A busbar housing squeezes its stack of bars from both sides. On the left, 27.1 mm lie between the bare, tinned earth bar and the housing's jaws, and something must bridge them. Measure x outward from the bar's face, z from its mid-height, y from mid-length.

- Earth bar: 95 mm high, 4.76 mm thick. Nothing else sets its height; it must stay within 0.5 mm of the middle.
- Jaws: two flat, bare aluminium faces at x 27.1, from z ±42 outward. Each pushes with 31 kN per metre.
- The pressure should be spread over the bar's face.
- Housing decks at z −49 and 50; moulded blocks may lie as near as y ±491.
- Earth-fault current passes from bar to jaws: 25 kA for 1 s. So does part of the stack's heat.
- The section is near its mass limit.
- 1,200 a year, for decades without upkeep.

Force, current and heat all cross the same 27.1 mm, so the bridge has to be metal. A solid aluminium bar would weigh 27.1 × 98 × 980 × 2.7e-6 = 7 kg. A hollow truss weighs about a third of that, and since its section is constant, it can be extruded in 6063-T6 and sawn to 980 mm.

The jaws push only near the edges. Two sloping legs therefore lead the force from the toes to points 26 mm above and below the middle, near the quarter points of the bar's face. Haunches there thicken the 3 mm back from 3 to 8 mm and spread the load. The sloping legs push the toes apart with 31 × 20.5/19.1 = 33 N/mm. A 2.5 mm chord ties them, at 13 MPa.

Small guides reach 2 mm over the bar's edges with 0.3 mm of play, and so set its height.

The profile is tinned, because bare aluminium would oxidise against the bar. Tin meets tin over 94 × 980 = 92,000 mm².

CAD program (OpenSCAD, mm):

```openscad
// Earth profile.

$fn = 96;

WIDTH = 132;
WALL = 3;
RECESS = 17;
WEB_OUT = WIDTH / 2 - RECESS;
DIE_R = 0.5; // corners of the extrusions
BAR_COUNT = 5;
BAR_H = 95;
BAR_T = 4.76; // half-hard stock strip, 3/16 inch
WRAP_T = 0.5; // two layers of polyester film with their adhesive
WRAP_H = BAR_H + 2 * WRAP_T;
WRAP_W = BAR_T + 2 * WRAP_T;
STACK_PITCH = WRAP_W;
STACK_HALF = BAR_COUNT * STACK_PITCH / 2;
STACK_L = 1000; // the lined length
LINER_T = WRAP_T;
CORE_HALF = WRAP_H / 2 + 2 * LINER_T;
EARTH_X = STACK_HALF - WRAP_T; // the earth bar's bare face
PRESS_L = STACK_L - 20; // the liners run past the sawn ends
LEG_W = 4; // where a leg stands on its haunch
LEG_Z = 26;
HAUNCH_T = 8;
HAUNCH_H = 42;
TOE_Z = 46.5;
TOE_H = 4;
TOE_OUT = 1;
CHORD_T = 2.5;
CELL_R = 1.5;
GUIDE_L = 2; // over the earth bar's edges
GUIDE_PLAY = 0.3;
JAW_T = 8;
JAW_X = WEB_OUT - JAW_T;

deep = JAW_X - EARTH_X;
guides = true;

// A rectangle between two widths and two heights.
module span(x0, x1, z0, z1) {
    translate([x0, z0]) square([x1 - x0, z1 - z0]);
}

// The outer contour, with the cell still solid.
module outline() {
    haunch_end = LEG_Z + HAUNCH_H / 2;
    chord_out = deep - TOE_OUT;

    span(0, WALL, -CORE_HALF, CORE_HALF);
    // haunches
    polygon([
        [0, -haunch_end], [WALL, -haunch_end], [HAUNCH_T, -LEG_Z],
        [HAUNCH_T, LEG_Z], [WALL, haunch_end], [0, haunch_end]
    ]);
    // legs and chord
    polygon([
        [HAUNCH_T - LEG_W, -LEG_Z], [deep - LEG_W, -TOE_Z], [chord_out, -TOE_Z],
        [chord_out, TOE_Z], [deep - LEG_W, TOE_Z], [HAUNCH_T - LEG_W, LEG_Z]
    ]);
    for (side = [0, 1]) mirror([0, side]) {
        // toe
        span(deep - LEG_W, deep, TOE_Z - TOE_H / 2, TOE_Z + TOE_H / 2);
        if (guides)
            span(-GUIDE_L, WALL, BAR_H / 2 + GUIDE_PLAY, CORE_HALF);
    }
}

// The hollow between the wall, the haunches, the legs and the chord.
module cell() {
    foot_z = LEG_Z - HAUNCH_H / 2;
    chord_in = deep - TOE_OUT - CHORD_T;
    // height at which a leg's inner face meets the chord
    chord_z = LEG_Z + (chord_in - HAUNCH_T) * (TOE_Z - LEG_Z) / (deep - HAUNCH_T);

    polygon([
        [WALL, -foot_z], [HAUNCH_T, -LEG_Z], [chord_in, -chord_z],
        [chord_in, chord_z], [HAUNCH_T, LEG_Z], [WALL, foot_z]
    ]);
}

module section() {
    difference() {
        // inner corners, then outer corners
        offset(r = -DIE_R) offset(delta = DIE_R)
            offset(r = DIE_R) offset(delta = -DIE_R)
                outline();
        offset(r = CELL_R) offset(delta = -CELL_R)
            cell();
    }
}

rotate([90, 0, 0])
    linear_extrude(height = PRESS_L, center = true)
        section();
```
